Needed: the part of a walking cane that touches the floor, 150 a year plus spares. Heights are from the floor.

1. It fits under a wooden foot. The foot's shoulder, 38 mm across, is at 15 mm. From it a 27 mm stud reaches down 8 mm, with a barb of 28.5 mm on its lower half.
2. It carries 1,110 N and must hold on wet and dry smooth floors with the cane leaning 20 degrees. The wood must not touch the floor then.
3. Contact at least 35 mm across.
4. It wears out, and must be replaceable without harm to the foot.
5. Its colour should go with pale timber.

Natural rubber grips well and can be coloured to match the wood. The piece is a plain disc, 41 mm across and 15 mm high, so all that shows below the wooden shoulder is rubber. At 20 degrees of lean it stands on its edge, and the shoulder is still 14 mm clear.

The socket is 26 mm across and 8 mm deep, 1 mm under the stud. It is stretched on and cemented; the barb presses into the plain wall, so the mould needs no undercut. The wall is 7.5 mm before stretching. The sole is 7 mm thick, or 5.8 mm under the three ring grooves, which are 1.2 mm deep and give water somewhere to go. The edges are rounded by 1 mm.

Everything draws straight out of a two-plate mould, simple enough to pay for itself at this number. Hold on a wet floor at 20 degrees takes a friction of 0.36, which has to be tested.

The model, in FreeCAD:

```python
"""Tread."""

import FreeCAD as App
import Part
from FreeCAD import Vector

FOOT_D = 41
FOOT_H = 15
FOOT_ROUND = 1
GROOVES_D = (6, 15, 24)
GROOVE_R = 1.5
GROOVE_DEPTH = 1.2
TREAD_BORE = 26  # stretched over the wooden foot's stud
STUD_L = 8

grooves = [
    Part.makeTorus(d / 2, GROOVE_R, Vector(0, 0, GROOVE_DEPTH - GROOVE_R))
    for d in GROOVES_D
]

tread = Part.makeCylinder(FOOT_D / 2, FOOT_H)
rims = [e for e in tread.Edges if isinstance(e.Curve, Part.Circle)]
tread = tread.makeFillet(FOOT_ROUND, rims)
bore = Part.makeCylinder(TREAD_BORE / 2, STUD_L, Vector(0, 0, FOOT_H - STUD_L))
tread = tread.cut([bore] + grooves)

result = tread
Part.show(result)
```
